A small solar beetle walks on turning legs; this one serves the front and rear axles on its left side. The datum is the floor of a recess in the axle's gear, with distances outward.

1. The recess is 8.2 mm across and 0.9 deep. The leg bears on its floor and backs the gear.
2. The axle is 2.0 mm wire, knurled, and ends at 5.0 mm. The leg turns with it and must cover its end.
3. A guard reaches out to 1.6 mm.
4. On an axle 20 mm away turns a leg of 12.5 mm radius. Its back is a sphere of 15.0 mm radius, centred 23.2 mm out. Stay on the body's side of that sphere, with 0.6 mm for float.
5. The toy stands on that larger leg, so this one ends at least 1 mm short of the floor when level.
6. Seen from outside it turns anticlockwise, and should catch on edges.
7. 5 N at the tip, round or inward.
8. 400,000 a year, in strong sun.

The larger leg sweeps past, so this one is a dish that curves outward behind it. Its radius is 11.2 mm, 1.3 short of the floor, and the gap to the neighbour's back is 0.9 mm.

Three slots leave three claws whose tips lead in the turning direction and hook onto edges. The dish is 1.5 mm thick right out to its rounded rim, because 5 N on a tip bends the claw at its notch. I estimate 33 MPa there against a yield of about 42, to be tested.

The 8.0 mm hub fits the gear's recess. Its bore is 1.98 mm, tight on the knurled wire, and 5.0 deep, with a closed rounded cap over the axle's end. Three pockets keep the hub's walls near 0.9 mm, so they should not sink. It is moulded in light-stabilised ABS and draws along the hub without slides.

CAD program (build123d, mm):

```python
"""Left leg."""

from functools import cache
from math import asin, cos, degrees, radians, sin, tan
from build123d import *

WALL = 0.9
DRAFT, CORE_DRAFT = 1.0, 0.6
LEAD_IN = 0.3
KNURL_TIGHT = 0.02
AXLE_D = 2.0
AXLE_L = 39.4
CLAWS = 3
HUB_D, HUB_BOSS_D, HUB_RIB, HUB_CHAMFER, ROOT_R = 8.0, 3.9, 0.9, 0.15, 0.25
HUB_CORE_L = 8.0  # the deepest that a pocket in a hub goes
HUB_GRIP_L, HUB_RELIEF = 6.0, 0.1  # the longest that a hub's bore grips; the rest of it opens toward the mouth
CAP_D, CAP_T, CAP_R = 3.7, 1.0, 0.7
HUB_X = 14.7
DISH_R, CLAW_R, DISH_X = 13.4, 11.2, 18.0  # DISH_X: from the middle of the axle to the dish's back
DISH_T = 1.5  # even out to the rim, so that the hook bears a finger on the claw's tip
NOTCH_AT, NOTCH_R, NOTCH_ARC = (6.0, -2.7), 2.2, (-23, 195)
CLAW_TIP, CLAW_TIP_R = ((8.1, -9.1), (6.0, -8.2)), 0.5
SLOT_END_R, KNEE_R, KNEE_OUT = 12.2, 1.2, 0.1  # the slot runs out beyond the rim, and leaves a rounded knee
SLOT_TURN = 15  # puts a claw's rim on +X, where the gate is
FAST_BORE = AXLE_D - KNURL_TIGHT
BORE_MOUTH = 0.2


def polar(r, angle, about=(0, 0)):
    return about[0] + r * cos(radians(angle)), about[1] + r * sin(radians(angle))


def tapered(sketch, height, angle=DRAFT):
    """A level sketch drawn up by height, with sides that lean in by angle."""
    prisms = []
    for outline in sketch.faces():
        with BuildPart() as prism:
            extrude(outline, amount=height, dir=(0, 0, 1))
            draft([face for face in prism.faces() if abs(face.normal_at().Z) < 0.5], Plane.XY.offset(outline.center().Z), angle)
        prisms.append(prism.part)
    return prisms


UP = (Align.CENTER, Align.CENTER, Align.MIN)
FAR = 60  # reach of a cut that goes right through


def claw_plan(size):
    """A disc less three hooked slots; size is the claw circle against that of the small legs."""
    slot_end, rim = polar(SLOT_END_R, -360 / CLAWS), CLAW_R + KNEE_OUT
    with BuildSketch() as slot:
        with BuildLine():
            notch = CenterArc(NOTCH_AT, NOTCH_R, *NOTCH_ARC)
            TangentArc(notch @ 1, slot_end, tangent=notch % 1)
            Polyline(slot_end, polar(1.3 * SLOT_END_R, -85), *CLAW_TIP, notch @ 0)
        make_face()
        fillet(slot.vertices().sort_by_distance(CLAW_TIP[1])[0], CLAW_TIP_R)
    with BuildSketch() as plan:
        Circle(rim)
        with PolarLocations(0, CLAWS, SLOT_TURN):
            add(slot.sketch, mode=Mode.SUBTRACT)
        fillet([plan.vertices().sort_by_distance(polar(rim, 2 * SLOT_TURN + k * 360 / CLAWS))[0] for k in range(CLAWS)], KNEE_R)
        scale(by=size, about=(0, 0, 0))
    return plan.sketch


def dish_shape(claw_r, dish_at):
    """Outer radius, centre and the rim's angle from the axis."""
    outer = DISH_R * claw_r / CLAW_R
    return outer, (0, dish_at + outer), degrees(asin((claw_r - DISH_T / 2) / (outer - DISH_T / 2)))


def leg_blank(claw_r, dish_at, bore_l):
    """The whole dish with its hub, before the slots. Z = 0 is the hub's end, and Z points outward."""
    outer, centre, rim = dish_shape(claw_r, dish_at)
    with BuildPart() as blank:
        with BuildSketch(Plane.XZ):
            with BuildLine():
                outside = CenterArc(centre, outer, -90, rim)
                inside = CenterArc(centre, outer - DISH_T, -90, rim)
                TangentArc(outside @ 1, inside @ 1, tangent=outside % 1)
                Line(inside @ 0, outside @ 0)
            make_face()
        revolve()
        with BuildSketch(Plane.XZ):
            Polygon((0, 0), (HUB_D / 2 - HUB_CHAMFER, 0), (HUB_D / 2, HUB_CHAMFER), (HUB_D / 2 + dish_at * tan(radians(CORE_DRAFT)), dish_at + DISH_T),
                    (0, dish_at + DISH_T / 2), align=None)
        revolve()
        with BuildSketch(Plane.XZ) as cap:  # closes the bore: the axle stops on its floor, and no axle end is bare
            Polygon((0, dish_at + DISH_T / 2), (HUB_BOSS_D / 2, dish_at + DISH_T / 2), (CAP_D / 2, bore_l + CAP_T), (0, bore_l + CAP_T), align=None)
            fillet(cap.vertices().group_by(Axis.Y)[-1].sort_by(Axis.X)[-1], CAP_R)
        revolve()
        rings = [edge for edge in blank.edges() if edge.is_closed and 0 < edge.center().Z - dish_at < DISH_T + 2 * ROOT_R]
        fillet(rings, ROOT_R)  # where hub and cap meet the dish
    return blank.part


def hub_cores(dish_at, bore_l):
    """The bore, and three pockets that keep the hub's walls even"""
    with BuildSketch() as pockets:
        Circle(HUB_D / 2 - WALL)
        Circle(HUB_BOSS_D / 2, mode=Mode.SUBTRACT)
        with PolarLocations(HUB_D / 4, CLAWS, SLOT_TURN):
            Rectangle(HUB_D / 2, HUB_RIB, mode=Mode.SUBTRACT)
        fillet(pockets.vertices(), ROOT_R)
    with BuildPart() as cores:
        add(tapered(pockets.sketch, min(dish_at + DISH_T - CAP_T, HUB_CORE_L), CORE_DRAFT))
        Cylinder(FAST_BORE / 2, bore_l, align=UP)
        Cone(FAST_BORE / 2 + BORE_MOUTH, FAST_BORE / 2, LEAD_IN, align=UP)
        if bore_l > HUB_GRIP_L:
            Cone((FAST_BORE + HUB_RELIEF) / 2, FAST_BORE / 2, bore_l - HUB_GRIP_L, align=UP)
    return cores.part


SMALL_LEG = (CLAW_R, DISH_X - HUB_X, AXLE_L / 2 - HUB_X)


@cache
def wheel_leg(claw_r, dish_at, bore_l):
    with BuildPart() as leg:
        add(leg_blank(claw_r, dish_at, bore_l))
        extrude(claw_plan(claw_r / CLAW_R), amount=FAR, both=True, mode=Mode.INTERSECT)
        add(hub_cores(dish_at, bore_l), mode=Mode.SUBTRACT)
    return leg.part


result = mirror(wheel_leg(*SMALL_LEG), Plane.XZ)
```
